A steel valve shaft turns back and forth by 90° in an aluminium housing, and the two metals must not touch. This part keeps them apart at the shaft's lower end.

- Shaft: 22.5 mm journal with a groove 20.6 mm in diameter and 2.3 mm wide. The part must get into that groove over the journal.
- Housing: hard-anodised seat, 23 mm before coating. Anodising and the shaft's nickel together take up 0.09 mm on the diameter.
- Load: two opposed racks drive the shaft, so only their imbalance reaches the guide.
- Greased for life, −20 to +80 °C, one million strokes.
- 10,000 a year.

Acetal slides well on anodised aluminium and moulds cheaply as a flat ring. Its bore is 20.6 mm, the groove's own diameter, and its outside 22.75 mm. That stands 0.125 mm proud of the journal all round, so plastic meets the seat before steel does. The 0.25 mm of play on the diameter shrinks to 0.16 once both coats are on.

The ring must pass a journal 1.9 mm larger than its bore, so it is split and springs open by about 6 mm. The split is 1.5 mm wide. At 80 °C the ring grows by roughly 0.45 mm round its length, and the gap takes that up without jamming. A height of 2.05 mm leaves 0.25 mm endwise in the groove.

The model, in CadQuery:

```python
"""Lower guide."""

import cadquery as cq

LOWER_SEAT = 23
LOWER_GUIDE_GROOVE = (20.6, 5.6, 2.3)
GUIDE_PLAY = 0.25  # on the diameter; anodising and nickel take 0.09 of it
GUIDE_END_PLAY = 0.25
SPLIT = 1.5


def ring(bore, outside, height):
    return cq.Workplane("XY").circle(outside / 2).circle(bore / 2).extrude(height)


size = LOWER_GUIDE_GROOVE
seat = LOWER_SEAT

band = ring(size[0], seat - GUIDE_PLAY, size[2] - GUIDE_END_PLAY)
guide = band.cut(
    cq.Workplane("XY").box(SPLIT, seat, 2 * size[2], centered=(True, False, True))
)

result = guide
```
